Design the driven arm of a fast delta robot, which links a gearbox to the forearm's two ball joints. The gearbox's output face is the datum: 40 mm across, with a 20 H7 recess, eight M5 threads on a 31.5 circle and a 3 H7 index hole midway between two of them. The elbow axis is parallel, 150 mm away; on it two balls sit 80 apart, centred on a plane 17.5 mm in front of that face, each on a stud that holds its ball 22.5 mm from its seat and has a 17 mm shank with a 9 mm pilot, 4 long, and an M8 thread. Peak torque is 55 Nm, the elbow force about 330 N, with up to 145 N along the elbow axis, and the arm's inertia costs picks.

Between the studs' seats 80 − 2 x 22.5 = 35 mm remains, so the elbow is 35 thick. The hub needs far less. I keep the gearbox side flat and let the other side rise from 12 mm at the hub to 35. In side view the arm narrows from a radius of 22 to 11, with a scallop underneath to save mass near the tip. Stress beside the screw circle is about 20 MPa with the sideways force, so 6061 is ample.

It is milled from a block. Spigot, screw circle, dowel slot, stud thread and the near pilot seat come from one set-up. The far pilot seat, which centres the other ball, is cut from the other side; there a fixture takes the arm by its spigot and its near pilot seat, which keeps the elbow parallel to the shoulder.

A 2.5 mm spigot centres the arm. The dowel only clocks it, in a slot that points at the spigot, so the two don't fight. Eight M5 screws at about 8 kN carry 8 x 8,000 x 0.15 x 15.75 mm = 150 Nm by friction. One M8 thread runs right through the elbow, with a pilot seat on each side.

The taper ends at 139 (ARM_TAPER_END), which keeps the face under the far stud flat to 8.5 mm from the stud's axis; the stud's hexagon, 13 across flats, reaches 6.5 to 7.5 mm. If the taper ran on to 142, its 30 mm blend would begin 5.5 mm from that axis, and the hexagon's edge would hang up to 0.07 mm clear.

The part in build123d (millimetres):

```python
"""Upper arm."""

import math
from build123d import *

UPPER_ARM = 150
CLEARANCE = {3: 3.4, 4: 4.5, 5: 5.5, 6: 6.6, 8: 9}
LEAD_IN = 0.5
DOWEL_FLOAT = 1
ISO_PCD = 31.5
ISO_RECESS = 20
ARM_HUB_R, ARM_TIP_R, ARM_W, ARM_EDGE = 22, 11, 35, 2
ARM_TAPER, ARM_TAPER_END, ARM_TAPER_BLEND = 9.5, 139, 30  # the blend stays clear of the far stud's hexagon
SCALLOP, SCALLOP_DEPTH, SCALLOP_BLENDS = (76, 108, 136), 9.5, (50, 40, 20)
ARM_HEAD_BORE = 9.5
ARM_SEAT, ARM_SPIGOT_H = 6, 2.5
ARM_DOWEL_D = 3
ARM_DOWEL_TURN = 22.5
ARM_SLOT_DEPTH, ARM_SLOT_EDGE = 4.5, 0.3
STUD_PILOT_D = 9
STUD_PILOT_L = 4
FIT = 0.03  # comes off the close-fitting spigots
DOWN = (Align.CENTER, Align.CENTER, Align.MAX)


def sin(degrees):
    return math.sin(math.radians(degrees))


def cos(degrees):
    return math.cos(math.radians(degrees))


def tan(degrees):
    return math.tan(math.radians(degrees))


def swung(point, degrees):
    return point[0] * cos(degrees) - point[1] * sin(degrees), point[0] * sin(degrees) + point[1] * cos(degrees)


def circle_of(pcd, count, start=0):
    return [swung((pcd / 2, 0), start + 360 * k / count) for k in range(count)]


def outline(corners, radii=None, plane=Plane.XY):
    """A polygon; radii rounds the corners of those numbers."""
    with BuildSketch() as shape:
        Polygon(*corners, align=None)
        for k, radius in (radii or {}).items():
            fillet(shape.vertices().sort_by_distance((*corners[k], 0))[0], radius)
    face = shape.sketch.face()
    return plane * (face if face.normal_at().Z > 0 else -face)


def half_section(corners, radii=None):
    """Radius and height of a round piece."""
    return outline(corners, radii, Plane.XZ)


def sink(diameter, depth):
    Cylinder(diameter / 2, depth, align=DOWN, mode=Mode.SUBTRACT)


def lead_in(diameter, size=LEAD_IN):
    Cone(diameter / 2 - size, diameter / 2 + size, 2 * size, align=DOWN, mode=Mode.SUBTRACT)


def stud_holes(*middles):
    """M8 through a beam of the arm's width, with an H7 seat for the pilot on both sides."""
    with Locations(*[middle * Rot(turn, 0, 0) * Pos(0, 0, ARM_W / 2) for middle in middles for turn in (0, 180)]):
        sink(8, ARM_W / 2)
        sink(STUD_PILOT_D, STUD_PILOT_L + LEAD_IN)
        lead_in(STUD_PILOT_D)


def at_height(points, z):
    return [(x, y, z) for x, y in points]


def arm_outline():
    """Hub at the origin, elbow toward -x, the scallop underneath."""
    lean = math.degrees(math.asin((ARM_HUB_R - ARM_TIP_R) / UPPER_ARM))
    hub, tip = (-ARM_HUB_R * sin(lean), ARM_HUB_R * cos(lean)), (-UPPER_ARM - ARM_TIP_R * sin(lean), ARM_TIP_R * cos(lean))
    belly = [(-s, s * tan(lean) - ARM_HUB_R / cos(lean) + rise) for s, rise in zip(SCALLOP, (0, SCALLOP_DEPTH, 0))]
    with BuildSketch() as shape:
        with BuildLine():
            Line(hub, tip)
            ThreePointArc(tip, (-UPPER_ARM - ARM_TIP_R, 0), (tip[0], -tip[1]))
            Polyline((tip[0], -tip[1]), *belly[::-1], (hub[0], -hub[1]))
            ThreePointArc((hub[0], -hub[1]), (ARM_HUB_R, 0), hub)
        make_face()
        for corner, radius in zip(belly, SCALLOP_BLENDS):
            fillet(shape.vertices().sort_by_distance((*corner, 0))[0], radius)
    return shape.sketch


def arm_plan():
    """The arm from above: flat toward the gearbox, thickening to the elbow."""
    near, far = ARM_HUB_R + 5, -UPPER_ARM - ARM_TIP_R - 5
    return outline([(near, -ARM_W), (near, ARM_W - (ARM_TAPER_END + near) * tan(ARM_TAPER)), (-ARM_TAPER_END, ARM_W), (far, ARM_W), (far, -ARM_W)], {2: ARM_TAPER_BLEND})


ARM_DOWEL_AT = swung((ISO_PCD / 2, 0), ARM_DOWEL_TURN)


def arm_slot():
    """The spigot centres the arm and the dowel only clocks it: its slot points at the spigot."""
    with BuildSketch() as slot:
        with Locations(ARM_DOWEL_AT):
            SlotCenterToCenter(DOWEL_FLOAT, ARM_DOWEL_D + FIT, rotation=ARM_DOWEL_TURN)
    return slot.sketch


spigot = (ISO_RECESS - FIT) / 2
with BuildPart() as arm:
    extrude(arm_outline(), ARM_W + 1, dir=(0, 0, 1))
    extrude(Plane.XZ * arm_plan(), 2 * ARM_HUB_R, both=True, mode=Mode.INTERSECT)
    walls = [f for f in arm.faces() if abs(f.normal_at().Z) < 0.01]
    fillet([e for f in walls for e in f.edges() if abs(e.tangent_at(0.5).Z) < 0.9], ARM_EDGE)
    revolve(half_section([(0, 0), (spigot, 0), (spigot, LEAD_IN - ARM_SPIGOT_H), (spigot - LEAD_IN, -ARM_SPIGOT_H), (0, -ARM_SPIGOT_H)]))
    with Locations(*at_height(circle_of(ISO_PCD, 8), ARM_W)):
        sink(CLEARANCE[5], ARM_W)
        sink(ARM_HEAD_BORE, ARM_W - ARM_SEAT)
    extrude(arm_slot(), ARM_SLOT_DEPTH, mode=Mode.SUBTRACT)
    chamfer(arm.edges(Select.LAST).group_by(Axis.Z)[0], ARM_SLOT_EDGE)
    stud_holes(Pos(-UPPER_ARM, 0, ARM_W / 2))

result = arm.part
```
